A pump's stack of stator discs and rings is clamped from above by its housing, and this ring is the last one, between the top disc and the housing's shoulder. From the disc's upper face as zero, the shoulder lies at a nominal 15 mm and spans 99 to 110 mm diameter, which is also the housing's bore. Below, the disc is 106.7 mm across and 0.5 mm thick, on a neck of 106.94 mm that is 4 mm high. The first moving blades, 100 mm across, turn at 50,000 rpm inside the ring from 4.5 to 7.5 mm. All fixed neighbours are aluminium and are baked together with it. The stack's height varies by a few tenths, yet the housing must always clamp it, and little gas may pass the blade tips; 1,000 are made a year.

This ring has two jobs besides spacing: it centres the top of the stack and it takes up the stack's error. I turn it from aluminium 6061 tube, like metal to its neighbours, so it grows with them in a bake-out. Its upper face is cut last, to suit the measured stack; 15 mm is the middle height.

A skirt 2 mm deep, bored 107 mm, comes down round the disc and onto the neck below. That holds the two disc halves together and centres the ring before the housing arrives. The outside is 109.94 mm, a sliding fit in the housing.

Round the blades the bore is 101.4 mm, which leaves a tip gap of 0.7 mm. At 8.5 mm, 1 mm above the blades, it steps in to 99 mm. This lip reaches 0.5 mm inside the tips and covers the gap, so gas has no straight way back up to the inlet.

The model, in build123d:

```python
"""Top ring."""

from collections import namedtuple
from build123d import *

TOP = 206
ROTOR_DEPTH = 22
Z_ROTOR = TOP - ROTOR_DEPTH
BODY_D = 131
EDGE = 0.5
SLIP = 0.06  # play of a spigot in its bore
Stage = namedtuple("Stage", "blades angle height root pitch vane")
UPPER = Stage(blades=54, angle=42, height=3, root=34, pitch=9, vane=35)
MIDDLE = Stage(blades=40, angle=30, height=3, root=34, pitch=8, vane=25)
LOWER = Stage(blades=28, angle=18, height=2.8, root=38, pitch=6.7, vane=14)
STAGES = 2 * [UPPER] + [MIDDLE] + 7 * [LOWER]
ROWS = STAGES + [LOWER]
ROW_TOPS = [-sum(stage.pitch for stage in STAGES[:i]) for i in range(len(ROWS))]
ROTOR_D = 100
ROW_GAP = 1
TIP_GAP = 0.7
STACK_D, STACK_BORE = 110, ROTOR_D + 2 * TIP_GAP
NEST_D = 107
NEST_SKIRT = 2
SHEET = 0.5
Z_DISCS = [Z_ROTOR + top + ROW_GAP for top in ROW_TOPS[1:]]
THROAT_D = 99
SHOULDER = -14.5
TOP_RING_H, TOP_RING_LIP = TOP + SHOULDER - Z_DISCS[0] - SHEET, Z_ROTOR + ROW_GAP - Z_DISCS[0] - SHEET
SKIRT_BORE = [(NEST_D, -NEST_SKIRT, 0.3), (NEST_D, 0), (STACK_BORE, 0)]
TOP_RING = ([(STACK_D - SLIP, -NEST_SKIRT, 0.3), (STACK_D - SLIP, TOP_RING_H, EDGE)],
            [*SKIRT_BORE, (STACK_BORE, TOP_RING_LIP), (THROAT_D, TOP_RING_LIP), (THROAT_D, TOP_RING_H, 0.3)])


def contours(outline):
    """The outside and the inside of a turned outline as (radius, z) points, with the chamfers cut."""
    outside, inside = outline
    loop = outside + inside[::-1]
    corners = [Vector(d / 2, z) for d, z, *_ in loop]
    cut = []
    for i, (_, _, *size) in enumerate(loop):
        here, neighbours = corners[i], (corners[i - 1], corners[(i + 1) % len(loop)])
        ends = [here + (other - here).normalized() * size[0] for other in neighbours] if size else [here]
        cut.append([(end.X, end.Y) for end in ends])
    return sum(cut[:len(outside)], []), sum(cut[len(outside):], [])[::-1]


def section(outline, grooves=()):
    """Half the section of a turned piece, with the grooves in its outside."""
    outside, inside = contours(outline)
    with BuildSketch(Plane.XZ) as half:
        Polygon(*outside, *inside[::-1], align=None)
        for groove in grooves:
            with Locations((groove.root / 2, groove.z)):
                Rectangle(BODY_D, groove.width, align=(Align.MIN, Align.CENTER), mode=Mode.SUBTRACT)
    return half.sketch


outline = TOP_RING
grooves = ()

with BuildPart() as piece:
    revolve(section(outline, grooves))

result = piece.part
```
